Three motor leads, each 1.8 mm thick over its sleeve, leave a servo motor's aluminium housing through a drilled hole. They lie side by side and are pulled some 60 mm through it once, when their ends are soldered. The hole's edges must never touch them, in assembly or in years of vibration.

- Hole: 10 mm diameter, square to a flat outer face. The inner face is curved, so the wall is 6.5 to 7.1 mm thick round the hole.
- Outside: a bare earthing seat of 10 mm diameter, centred 12.5 mm from the hole's centre, must stay free.
- About 100 °C, near live parts, so it should not feed a flame.
- 3,000 a year.

The leads need a smooth, insulating lining over both edges of the hole. I mould it in flame-retardant PA6, which stands the heat, and glue it in.

The shank is 9.7 mm under the collar and tapers slightly, so it enters a 10 mm hole easily. It reaches 7.8 mm in, past the wall's thickest place, so the inner edge is covered all round. Three leads side by side measure 5.4 mm; the narrowest bore is 6.9 mm, and they slide freely.

The collar is 12.4 mm across and 1.2 mm high. It covers the outer edge and stops 1.3 mm short of the earthing seat. Its mouth is rounded to 1 mm, where the leads bend as they are pulled.

They bend over the bore's inner lip as well, where a sharp corner can scrape their sleeves. So it is rounded to 0.5 mm; the end is 0.95 mm thick there, which leaves room.

The bore narrows to a throat near the inner end and widens again. Two cores meet there, and both draw out freely.

The model, in FreeCAD:

```python
"""Lead bush. It keeps the leads off the edges of the housing's hole."""

import math

import FreeCAD as App
import Part
from FreeCAD import Vector

LEAD_HOLE = 10
BUSH_IN, BUSH_WALL, BUSH_PLAY, BUSH_COLLAR_R = 7.8, 1.2, 0.3, 6.2


def outline(points):
    """A face through the points; a third number rounds that corner."""
    corners = [Vector(p[0], p[1], 0) for p in points]
    paths = []
    for i, p in enumerate(points):
        corner = corners[i]
        if len(p) == 2:
            paths.append([corner])
            continue
        back = (corners[i - 1] - corner).normalize()
        ahead = (corners[(i + 1) % len(corners)] - corner).normalize()
        half = back.getAngle(ahead) / 2
        reach = p[2] / math.tan(half)
        middle = (back + ahead).normalize() * (p[2] / math.sin(half) - p[2])
        paths.append([corner + back * reach, corner + middle, corner + ahead * reach])

    edges = []
    for i, path in enumerate(paths):
        if len(path) == 3:
            edges.append(Part.Arc(*path).toShape())
        following = paths[(i + 1) % len(paths)]
        edges.append(Part.LineSegment(path[-1], following[0]).toShape())
    return Part.Face(Part.Wire(edges))


def section(points):
    """Half of a round piece, as (radius, z)."""
    return outline(points).rotated(Vector(0, 0, 0), Vector(1, 0, 0), 90)


BUSH_R, BUSH_THROAT = (LEAD_HOLE - BUSH_PLAY) / 2, BUSH_WALL - BUSH_IN

r = BUSH_R - BUSH_WALL
bush = section([
    (r + 0.1, -BUSH_IN, 0.5),
    (BUSH_R - 0.15, -BUSH_IN),
    (BUSH_R, 0),
    (BUSH_COLLAR_R, 0),
    (BUSH_COLLAR_R - 0.1, BUSH_WALL),
    (r, BUSH_WALL, 1),
    (r - 0.2, BUSH_THROAT),
]).revolve(Vector(0, 0, 0), Vector(0, 0, 1), 360)

result = bush
Part.show(result)
```
